- Sheet for the core that carries the surface magnets of an eight-pole servo motor.
- The core sits on a knurled shaft seat of 32.06 mm and passes on up to 43 N m at up to 5,000 rpm.
- Magnets: arcs of 40.03 mm inner radius, 3 mm thick, 36° wide and 29 mm long, eight to a ring, in four rings. They are glued on and then taped.
- Each magnet must sit within 0.2 mm of its true place round the core.
- Each ring has its own pack of sheets, turned 3.75° from the next, and the packs must be clocked while they are pressed on. No pack may be shorter than its magnets.
- Flux is 2.33 mWb a pole and steady in the core.
- Low mass and inertia are wanted.
- 8,000 rotors a year, several hundred thousand sheets.

Steady flux causes almost no eddy loss, so thin electrical sheet would bring nothing. Plain DC01 of 1.52 mm does the work with far fewer strokes of the progressive die. Twenty sheets make a pack of 30.4 mm; if each is 0.05 mm thin, the pack is still 0.4 mm longer than its magnets.

The disc is 80 mm across. Between each two magnets stands a rib, 6 mm wide and 1.5 mm high. The magnets' chamfered edges leave 6.34 mm there, so the play is about 0.17 mm on each side and no gluing fixture is needed.

Eight 14 mm windows on a 52 mm circle take 1.2 kg out of the core and receive the clocking pins. They lie under the middles of the magnets, where the flux parts to both sides and the rim carries least. The 7 mm left outside them is enough: 1.17 mWb over 7 × 121.6 mm² would be 1.4 T. The 32 mm bore gives a press fit of 0.06 mm.

CAD program (CadQuery, mm):

```python
"""Rotor lamination."""

import math
import cadquery as cq

POLES = 8
CORE_D, CORE_BORE, CORE_HOLE, CORE_HOLE_CIRCLE = 80, 32, 14, 52
KEEPER_W, KEEPER_HIGH, KEEPER_CORNER = 6, 1.5, 0.5
CORE_SHEET_T = 1.52


def rotor_outline():
    """A rib stands between each two magnets."""
    ribs = (
        cq.Workplane("XY")
        .polarArray(CORE_D / 2, 180 / POLES, 360, POLES)
        .rect(2 * KEEPER_HIGH, KEEPER_W)
        .extrude(CORE_SHEET_T)
        .edges("|Z")
        .fillet(KEEPER_CORNER)
    )
    return (
        cq.Workplane("XY")
        .circle(CORE_D / 2)
        .extrude(CORE_SHEET_T)
        .union(ribs)
        .edges("|Z")
        .filter(
            lambda e: abs(math.hypot(e.Center().x, e.Center().y) - CORE_D / 2) < 1e-4
            and abs(e.Center().y) > 1
        )
        .fillet(KEEPER_CORNER)
    )


holes = (
    cq.Workplane("XY")
    .polarArray(CORE_HOLE_CIRCLE / 2, 0, 360, POLES)
    .circle(CORE_HOLE / 2)
    .extrude(CORE_SHEET_T)
)
bore = cq.Workplane("XY").circle(CORE_BORE / 2).extrude(CORE_SHEET_T)

result = rotor_outline().cut(bore).cut(holes)
```
